Between a bearing and a worm wheel on a milling spindle there is a 6 mm gap to fill, and the filler decides where the wheel stands sideways under its worm. Castings and bearings vary, so that position must be adjustable when each gearbox is built.

The bearing is a taper roller bearing 32008. Its inner ring, 40 mm bore, shows its small face to the gap, and whatever touches that face must stay within 46 mm diameter to miss the roller cage. The spindle is 40 mm under the bearing but steps down to 35 mm half a millimetre before the gap. The wheel's hub is 58 mm across. Everything turns together at 35 rpm in oil. The wheel's side thrust is about 0.8 kN. An M10 bolt in the spindle's end clamps bearings, filler and wheel in one row against a shoulder. We build 150 a year.

A plain ring does this, and its length is the adjustment. It is faced on assembly until the wheel is centred under the worm. That calls for soft steel that cuts cleanly, so I choose free-cutting bar, turned and parted off, without hardening.

A ring turned 6 mm long only just fills the nominal gap. Facing can't lengthen it, so a gearbox that needs more can't be centred. I therefore have it turned 6.5 mm long, which leaves half a millimetre to face off for the nominal gap, and its edges are broken again afterwards. Where more than 6 mm is left, the wheel's keys, which end flush with its hub, are shortened by as much.

The outside is 46 mm, the most that the bearing's cage allows. The inner ring begins at 40 mm, so after the chamfer a band 2.5 mm wide bears on it, about 330 mm². The end bolt, if it is of class 8.8 and fully tightened, clamps with about 25 kN, and the side thrust adds 0.8 kN. Together they press there with less than 80 MPa, and the bar yields at about 300.

The bore is 35.1 mm, which slips over the 35 mm part of the spindle and keeps the ring centred. No key is needed, since it turns with its neighbours and carries no torque.

CAD program (CadQuery, mm):

```python
"""Spindle spacer, as turned, before it is faced to length.

Z runs along the spindle from the middle of the gearbox: the ring meets the bearing at z = -60 and, once faced, the wheel's hub at z = -54 nominally.
"""

import cadquery as cq


def turned_ring(d, bore, z0, z1, edge=0.5):
    """A turned ring from z0 to z1, with its square edges chamfered."""
    return (
        cq.Workplane("XY", origin=(0, 0, z0))
        .circle(d / 2)
        .circle(bore / 2)
        .extrude(z1 - z0)
        .edges("%CIRCLE")
        .chamfer(edge)
    )


BEARINGS = {"32008": (40, 68, 19), "32007": (35, 62, 18), "32005": (25, 47, 15), "31305": (25, 62, 18.25), "30204": (20, 47, 15.25), "30202": (15, 35, 11.75),  # ISO 355
            "RNA 4905": (30, 42, 17), "6208": (40, 80, 18), "6205": (25, 52, 15)}  # ISO 1206 and ISO 15
WORM_X = -18
LEFT_BEARINGS = (-98, -60)
SPINDLE_D = BEARINGS["32007"][0]
MAIN_HUB = (WORM_X - 36, WORM_X + 26)
CONE_ABUTMENT = {"32008": 46, "32007": 41}  # DIN 5418: what bears on a cone's small face stays inside its cage
SPACER_STOCK = 0.5  # on the hub's side, for gearboxes that need a longer ring

result = turned_ring(CONE_ABUTMENT["32008"], SPINDLE_D + 0.1, LEFT_BEARINGS[1], MAIN_HUB[0] + SPACER_STOCK)  # faced on assembly to centre the wheel under its worm
```
